Along each upper edge of a wafer grinder's cover frame runs a rail that holds the roof, the doors' top pivots and a lamp tower. Datum: y from the machine's front face, z 0 on the rail's top.
- Posts, 40 mm wide, stand under it at y 105, 610, 1635, 2135 and 2735; the last is 80 mm long along the rail.
- Cross bars, 40 mm square, meet its inner side at y 105, 1125, 2320 and 2755.
- Roof: 1.5 mm sheet on top, M6 screws at y 250, 650, 1050, 1200, 2250, 2400, 2650.
- Side doors' pivots: two M5 screws each, 20 mm apart across the rail, at y 97, 1623, 2123. Rear door's pivot: two M5, 20 mm apart along it, at y 2755.
- Lamp tower, left side only: M20 stem, 50 mm long, at y 175, with a 6 mm nut.
- Worst pull: a folding pair of doors, about 14 kg and 1 m wide, 0.94 m high.
- Ends: between y 85 and 2780.
- 240 a year.

One straight tube over all the posts keeps the roof's edge level, so I run a 40 x 40 mm tube, 2690 mm long, across their ends. It is S235, sawn, drilled, tapped, welded in and painted with the frame.

The wall is 3 mm. That gives M6 three threads and M5 nearly four, so roof and pivots need no nuts inside a closed tube.

The doors stand on their lower pivots, and the upper ones only stop them leaning out. For the folding pair that is 14 x 9.81 x 0.5 / 0.94, about 73 N. Each pivot sits over a post, so the rail hardly bends.

The lamp's stem passes a 20.5 mm hole through both walls. Roof and tube take 41.5 of its 50 mm, which leaves enough for the nut underneath. I drill this hole in both rails, so left and right are the same part, and the roof covers the spare one.

The part in CadQuery (millimetres):

```python
"""Top rail."""

import cadquery as cq

DEPTH = 2800
GAP = 4  # between two covers
POST_D = 85
SEAMS = (POST_D, 610, 1125, 1635, 2135, DEPTH + GAP / 2)  # upright seams along each side
COVER_T = 25
PIVOT_IN = 10
TOWER_Y = 175
TUBE = 40
TUBE_WALL = 3  # tapped for covers and fittings: three pitches of M6
TUBE_R = 5
REAR_Y = DEPTH - COVER_T - TUBE / 2
ROOF_SCREW_Y = (250, 650, 1050, 1200, 2250, 2400, 2650)


def span(size, middle=0):
    return (middle - size / 2, middle + size / 2)


def tube(size, length, wall=TUBE_WALL):
    section = cq.Workplane("ZX", origin=(0, POST_D, -TUBE / 2))
    outside = section.rect(size, size).extrude(length).edges("|Y").fillet(TUBE_R)
    inside = (
        section.rect(size - 2 * wall, size - 2 * wall)
        .extrude(length)
        .edges("|Y")
        .fillet(TUBE_R - wall)
    )
    return outside.cut(inside)


def bay(first, last=None):
    """The length of a side cover between two seams."""
    return (SEAMS[first] + GAP / 2, SEAMS[last or first + 1] - GAP / 2)


PIVOT_Y = (bay(0)[0] + PIVOT_IN, bay(2)[1] - PIVOT_IN, bay(3)[1] - PIVOT_IN)

result = (
    tube(TUBE, DEPTH - COVER_T - POST_D)
    .copyWorkplane(cq.Workplane("XY"))
    .pushPoints([(0, y) for y in ROOF_SCREW_Y])
    .hole(6, TUBE_WALL)
    .pushPoints(
        [(x, y) for x in span(TUBE / 2) for y in PIVOT_Y]
        + [(0, y) for y in span(TUBE / 2, REAR_Y)]
    )
    .hole(5, TUBE_WALL)
    .pushPoints([(0, TOWER_Y)])
    .hole(20.5, TUBE)  # for the lamp tower, on either side
)
```
